Behind the moving beam of a router, a drag chain 66 mm wide needs a floor to lie on. The beam's flat rear face takes M5 screws anywhere along one horizontal line; the floor must be 22 mm below that line. Taking the beam's middle and its rear face as datum, the chain's centre runs 62 mm back. Its fixed bracket has two M5 screws at +55 mm, 17 mm either side of that centre, and the chain lies from there to about -405 mm. The cables leave the other way, to a clip on an M5 screw at +411 mm, 42 back; an earth stud, M5, stands at +220 mm, 76 back. The chain weighs 0.6 kg empty. There is coolant spray, 300 are needed a year, and our tumbler won't take long pieces.

A long, light floor with one fixing face is a folded sheet: 3 mm 5052-H32, laser-cut and anodised. It runs from -430 to +420 mm, so the chain's lower run and the cable clip both stay on it.

The floor is 106 mm wide, which leaves the chain 8 mm or more on each side. Toward the beam a wall is folded up 36 mm, with four 5.5 mm holes 22 mm above the floor and 255 mm apart. Along the free edge a 14 mm lip keeps the chain from wandering off and stiffens the sheet between its screws.

Sheet this thin holds no useful M5 thread, so bracket, stud and clip get 6.4 mm holes for pressed-in nuts. Anodising insulates, so a toothed washer goes under the earth stud's lug and under the head of each of the four wall screws, to bite through to the metal. Corners are rounded 4 mm. At 850 mm it is too long for the tumbler, so the cut edges are broken 0.3 mm by brush, since hands and cables come near them.

The part in build123d (millimetres):

```python
"""X chain tray."""

from build123d import *

CLEARANCE = {3: 3.4, 4: 4.5, 5: 5.5, 6: 6.6, 8: 9.0}
CLINCH_HOLE = 6.4  # self-clinching nut M5
EDGE_BREAK = 0.3
CELL = 40
LINK = 46
UPPER_LINKS = 4
LOWER_LINKS = {"x": 5, "y": 6}  # each gives 92 of travel away from the bend
CHAIN_LAG = {axis: LINK * (lower - UPPER_LINKS) for axis, lower in LOWER_LINKS.items()}  # the lower run is so much longer than the upper
CHAIN_END_SCREW = 33
CHAIN_END_SCREWS = 34
LAYER = 7
EARTH_LEAD = 3.6
LANES = {  # place across the chain, layer, diameter
    "spindle": (-19, 0, 8), "z": (-10, 0, 6), "x": (-2.5, 0, 6), "coolant out": (6.5, 0, 8), "coolant in": (16.5, 0, 8),
    "earth": (-14, LAYER, EARTH_LEAD), "z switch": (-6, LAYER, 2.5), "x switch": (2, LAYER, 2.5)}
X_CHAIN_BACK, X_CHAIN_PIN, X_TRAY_DROP = 102, -24, 22
SHEET, BEND_RADIUS, SHEET_CORNER = 3, 4, 4
X_TRAY, X_TRAY_WIDTH, X_TRAY_WALL, X_TRAY_LIP, X_TRAY_SCREWS = (-430, 420), 106, 36, 14, range(-385, 381, 255)
X_TRAY_EARTH, X_TRAY_CLIP = 220, 9  # from the middle and from the tray's end
BUNDLE_CLIP = (23, 20)
X, Y, Z = Vector(1, 0, 0), Vector(0, 1, 0), Vector(0, 0, 1)
HANGING = (Align.CENTER, Align.CENTER, Align.MAX)


def at(point, out=Z, along=None):
    return Plane(point, x_dir=along or (Y if abs(out.X) > 0.9 else X), z_dir=out).location


def top(points, z):
    return [at((x, y, z)) for x, y in points]


X_CHAIN_FIXED = X_CHAIN_PIN + CHAIN_LAG["x"]
X_TRAY_CLIP_AT = (X_TRAY[1] - X_TRAY_CLIP, X_CHAIN_BACK - CELL - BUNDLE_CLIP[1])
X_TRAY_EARTH_AT = (X_TRAY_EARTH, X_CHAIN_BACK - CELL - LANES["earth"][0])
X_TRAY_NUTS = [(X_CHAIN_FIXED + CHAIN_END_SCREW, X_CHAIN_BACK - CELL + j * CHAIN_END_SCREWS / 2) for j in (-1, 1)] + [X_TRAY_EARTH_AT, X_TRAY_CLIP_AT]
X_TRAY_HOLES = [at((x, SHEET, X_TRAY_DROP), Y) for x in X_TRAY_SCREWS]


def drill(places, d, depth):
    with Locations(*places):
        Cylinder(d / 2, depth, align=HANGING, mode=Mode.SUBTRACT)


def folded(path, thick=SHEET, radius=BEND_RADIUS):
    """The section of a sheet along its middle line, with round bends."""
    with BuildSketch() as sketch:
        with BuildLine():
            FilletPolyline(*path, radius=radius + thick / 2)
        trace(line_width=thick)
    return sketch.sketch


def round_corners(part, thick=SHEET, where=lambda middle: True):
    """The corners of the blank."""
    fillet(part.edges().filter_by(GeomType.LINE).filter_by(lambda edge: abs(edge.length - thick) < 0.001 and where(edge.center())), SHEET_CORNER)


def brush(part):
    """The cut edges of a sheet that is too long for the tumbler."""
    def square(edge):
        first, second = [face.normal_at(edge @ 0.5) for face in part.faces() if edge in face.edges()]
        return abs(first.dot(second)) < 0.01
    chamfer([edge for edge in part.edges() if abs(edge.length - SHEET) > 0.001 and square(edge)], EDGE_BREAK)


t = SHEET / 2
section = folded([(t, X_TRAY_WALL), (t, -t), (X_TRAY_WIDTH - t, -t), (X_TRAY_WIDTH - t, X_TRAY_LIP)])
with BuildPart() as part:
    extrude(Plane.YZ.offset(X_TRAY[0]) * section, X_TRAY[1] - X_TRAY[0], dir=X)
    round_corners(part)
    brush(part)
    drill(X_TRAY_HOLES, CLEARANCE[5], SHEET)
    drill(top(X_TRAY_NUTS, 0), CLINCH_HOLE, SHEET)

result = part.part
```
